At each end of a motor's stator, the wire turns round eight poles. This part keeps it off the steel there and holds the turns in place. Take the stack's end face as zero height and the motor axis as centre.

The poles are 12 mm wide, 45° apart, and run from 26.5 to 37.5 mm off the axis. Slot linings of 0.25 mm film stand 1 mm proud of the face along the slot walls; they locate the part. The wire is 1.18 mm thick and builds up 6.5 mm over each pole end. A needle needs a lane 3 mm wide midway between poles, open toward the axis.

The end cover leaves room from a hub of 25 mm radius out to flats 39 mm from the axis. Windings reach 130 °C at 48 V. We need 60,000 a year.

The part insulates, guides wire under tension and stands 130 °C, so it is moulded in flame-retardant glass-filled nylon.

A bar 1.5 mm thick covers each pole end. It is 11.9 mm wide, 0.05 mm inside the pole on each side, so it drops between the proud linings and is located by them. Its upper edges have a 0.8 mm radius, to spare the enamel where the wire bends.

Two eight-sided rims, 1 mm thick at the base, stop the turns from sliding toward the rotor or the cover. They are 8 mm high: the bar's 1.5 mm plus 6.5 mm of winding. Gaps, 3 mm wide at the base, cut the inner rim at its corners for the needle. The bars tie its eight pieces to the outer rim.

The rims have 0.5° of draft and the gaps widen upward, so the mould opens straight, without slides.

The model, in CadQuery:

```python
"""Insulator. A bar over the end of each pole, between two rims that hold the turns. The ends of the liners locate it."""

import math

import cadquery as cq

POLES, POLE_W = 8, 12
SHOE = 26.5
YOKE = 37.5
MOUTH = 3
LINER_PLAY = 0.05
PLATE_T, RIM_T, RIM_H, RIM_DRAFT = 1.5, 1, 8, 0.5
EYE_R = 0.8

# How far a drafted wall leans over the height of a rim
LEAN = RIM_H * math.tan(math.radians(RIM_DRAFT))


def octagon(apothem, z=0):
    return cq.Workplane("XY", origin=(0, 0, z)).polygon(POLES, 2 * apothem / math.cos(math.pi / POLES))


def rim(inside):
    """An octagonal rim that narrows upwards on both sides, with a flat towards each pole."""
    # The opening is drawn at the top, where it is widest
    opening = octagon(inside + LEAN, RIM_H).extrude(-RIM_H, taper=RIM_DRAFT)
    return (
        octagon(inside + RIM_T)
        .extrude(RIM_H, taper=RIM_DRAFT)
        .cut(opening)
        .rotate((0, 0, 0), (0, 0, 1), 180 / POLES)
    )


bar = (
    cq.Workplane("YZ", origin=(SHOE - RIM_T / 2, 0, 0))
    .rect(POLE_W - 2 * LINER_PLAY, PLATE_T, centered=(True, False))
    .extrude(YOKE - SHOE + RIM_T)
    .edges("|X and >Z")
    .fillet(EYE_R)
)

mouths = (
    cq.Workplane("XY", origin=(0, 0, RIM_H))
    .polarArray(SHOE + 2, 180 / POLES, 360, POLES)
    .rect(2 * MOUTH + 2 * LEAN, MOUTH + 2 * LEAN)
    .extrude(-RIM_H, taper=RIM_DRAFT)
)

insulator = rim(SHOE - LINER_PLAY - RIM_T).cut(mouths).union(rim(YOKE + LINER_PLAY))
for i in range(POLES):
    insulator = insulator.union(bar.rotate((0, 0, 0), (0, 0, 1), i * 360 / POLES))

result = insulator
```
